The head of a hand controller hangs on an upright 40 mm tube. Design the piece that grips one side of the tube and rises to the head. Datum: the tube's axis and the clamp's underside; x points forward, y sideways, z up.

- A cap, 64 wide and 46 high, closes round the tube from +y. Its split face is at y = -9, and its two M5 screws are at x = ±26, z = 23.
- The head's level axis is at y = 0, z = 178. Its body has a slot from x = 71 to 78, coming in 30 degrees off straight down, toward -y. It spans 24.2 mm to that line's +y side and 17.2 to the other, and ends 20.8 from the axis. Four M4 threads lie 27 and 38 mm out, 16 and 9 to those sides. A 6 mm plate covers the slot; it and the body end 46 mm out.
- A panel of 53 x 34 x 1.5 mm, corners 5 mm, decorates the side away from the cap.
- Load: a bending moment of about 22 N m.
- 100 a year.

Clamp, arm and tongue carry one bending moment, so I make them in one piece and spare a joint. At 100 a year that means milling from a solid block of 6061-T6, then paint with the fits masked.

The tube's seat is only 10 mm deep, because the split lies at y = -10; the cap reaches round the rest and draws the tube in across a 1 mm gap. The M5 threads are 8.4 mm deep.

The arm is 13 mm thick where it rises. At the head it steps down to a tongue of 7 mm, which fills the slot and leaves the cover plate flush with the arm. The weakest section runs through the tongue's outer two countersinks: 22,000 / (23 × 7² / 6) = 117 MPa at most, under half of the metal's yield. The arm's bends are rounded to 9 mm. The outer side of the clamp is slanted, and a recess 1.5 mm deep with 0.2 mm of play all round takes the panel flush.

The model, in CadQuery:

```python
"""Neck."""

import math
import cadquery as cq


def polar(r, degrees):
    return r * math.cos(math.radians(degrees)), r * math.sin(math.radians(degrees))


def turned(point, degrees):
    """A point in a plane, turned about the origin."""
    c, s = polar(1, degrees)
    return point[0] * c - point[1] * s, point[0] * s + point[1] * c


PITCH = {2: 0.4, 2.5: 0.45, 3: 0.5, 4: 0.7, 5: 0.8, 6: 1}  # ISO coarse threads
CLEAR = {2: 2.4, 2.5: 2.9, 3: 3.4, 4: 4.5, 5: 5.5, 6: 6.6}
CSK = 2.24  # ISO 10642 head, in diameters
POLE_D = 40
BASE_AHEAD = 73
BASE_ABOVE = 178
CLAMP_HALF = 32
CLAMP_H = 46
CLAMP_SPLIT = -10
CLAMP_SCREW_X = 26
CLAMP_CORNER = -21
NECK_SIDE = -52
KNEE_Z = 83
CLAMP_R = 4
NECK_R = 9
NECK_BLEND = 2
BLEND_END = 20
PANEL_W, PANEL_H, PANEL_R, PANEL_T = 53, 34, 5, 1.5
TONGUE_IN, TONGUE_Y, TONGUE_BACK = 21, (-17, 24), -2  # the neck's tongue lies under the front plate
TONGUE_SCREWS = [turned((x, y), 240) for x in (27, 38) for y in (-9, 16)]
SIDE = 46
BASE_FRONT = 5
FRONT_T = 6


def outline(points, radius, *corners):
    """A polygon, rounded at the corners nearest to the given points."""
    sketch = cq.Sketch().polygon([*points, points[0]])
    for at in corners:
        sketch = sketch.reset().vertices(cq.selectors.NearestToPointSelector((*at, 0))).fillet(radius)
    return sketch.reset()


PANEL_FACE = cq.Plane(
    origin=(0, (CLAMP_CORNER + NECK_SIDE) / 2, CLAMP_H / 2),
    xDir=(2 * CLAMP_HALF, NECK_SIDE - CLAMP_CORNER, 0),
    normal=(NECK_SIDE - CLAMP_CORNER, -2 * CLAMP_HALF, 0),
)


def on_neck(x, y):
    """A point x out from the head's axis along the slot's line and y to its +y side, in the neck's y and z."""
    aside, up = turned((x, y), 240)
    return aside, BASE_ABOVE + up


NECK_BACK, NECK_FRONT = BASE_AHEAD + TONGUE_BACK, BASE_AHEAD + BASE_FRONT + FRONT_T


def neck_side():
    knees = [(CLAMP_HALF, 0), (NECK_FRONT, KNEE_Z - 2), (NECK_BACK, KNEE_Z + 2), (CLAMP_HALF, CLAMP_H)]
    points = [(-CLAMP_HALF, 0), *knees[:2], (NECK_FRONT, BASE_ABOVE), (NECK_BACK, BASE_ABOVE), *knees[2:], (-CLAMP_HALF, CLAMP_H)]
    return outline(points, NECK_R, *knees)


def clamp_top():
    """The line of the blend round the clamp's top, which runs off the slanted face before the arm rises."""
    corner = -CLAMP_HALF, CLAMP_CORNER
    end = BLEND_END, NECK_SIDE + (CLAMP_CORNER - NECK_SIDE) * (CLAMP_HALF - BLEND_END) / (2 * CLAMP_HALF)
    points = [(-CLAMP_HALF, 0), corner, end, (BLEND_END, NECK_SIDE - 10), (100, NECK_SIDE - 10), (100, 0)]
    return outline(points, CLAMP_R, corner, end)


def make_neck():
    """The clamp's half on the -y side, and the arm up to the head."""
    back, step, root = NECK_BACK, BASE_AHEAD + BASE_FRONT, SIDE + 0.3

    neck = (
        cq.Workplane("XZ", origin=(0, 10, 0))
        .placeSketch(neck_side())
        .extrude(10 - NECK_SIDE)
        .faces("<Y")
        .edges()
        .fillet(NECK_BLEND)
    )

    # from the front
    tip = [on_neck(TONGUE_IN, y) for y in TONGUE_Y]
    front = outline(
        [
            (NECK_SIDE, 0),
            (CLAMP_SPLIT, 0),
            (CLAMP_SPLIT, KNEE_Z + 8),
            on_neck(root, TONGUE_Y[1]),
            *tip[::-1],
            on_neck(root, TONGUE_Y[0]),
            (NECK_SIDE, KNEE_Z + 8),
        ],
        5,
        *tip,
    )
    neck = neck.intersect(cq.Workplane("YZ", origin=(-100, 0, 0)).placeSketch(front).extrude(200))

    plate = (
        cq.Workplane("YZ", origin=(step, 0, 0))
        .polyline([on_neck(x, y) for x, y in ((root, -30), (root, 40), (0, 40), (0, -30))])
        .close()
        .extrude(FRONT_T)
    )
    neck = neck.cut(plate)

    # the slanted face, and the pole's seat
    corner = -CLAMP_HALF, CLAMP_CORNER
    slant = outline([(-40, 0), (-CLAMP_HALF, 0), corner, (CLAMP_HALF, NECK_SIDE), (-40, NECK_SIDE)], CLAMP_R, corner)
    neck = neck.cut(cq.Workplane("XY").placeSketch(slant).extrude(CLAMP_H))
    neck = neck.cut(cq.Workplane("XY").circle(POLE_D / 2).extrude(CLAMP_H))

    whole = cq.Workplane("XY", origin=(0, 0, CLAMP_H - 2 * NECK_BLEND)).placeSketch(clamp_top()).extrude(2 * NECK_BLEND)
    neck = neck.cut(whole.cut(whole.faces(">Z").edges().fillet(NECK_BLEND)))

    panel = cq.Sketch().rect(PANEL_W + 0.4, PANEL_H + 0.4).vertices().fillet(PANEL_R + 0.2).reset()
    neck = neck.cut(cq.Workplane(PANEL_FACE).placeSketch(panel).extrude(-PANEL_T))

    clamp_screws = [(CLAMP_H / 2, x) for x in (-CLAMP_SCREW_X, CLAMP_SCREW_X)]
    split = cq.Workplane("ZX", origin=(0, CLAMP_SPLIT, 0))
    neck = neck.copyWorkplane(split).pushPoints(clamp_screws).hole(5 - PITCH[5], 8.4 + 2 * PITCH[5])
    neck = neck.copyWorkplane(split).pushPoints(clamp_screws).hole(5, 8.4)

    return (
        neck.copyWorkplane(cq.Workplane("YZ", origin=(step, 0, 0)))
        .pushPoints([(x, BASE_ABOVE + y) for x, y in TONGUE_SCREWS])
        .cskHole(CLEAR[4], CSK * 4, 90, depth=step - back)
    )


result = make_neck()
```
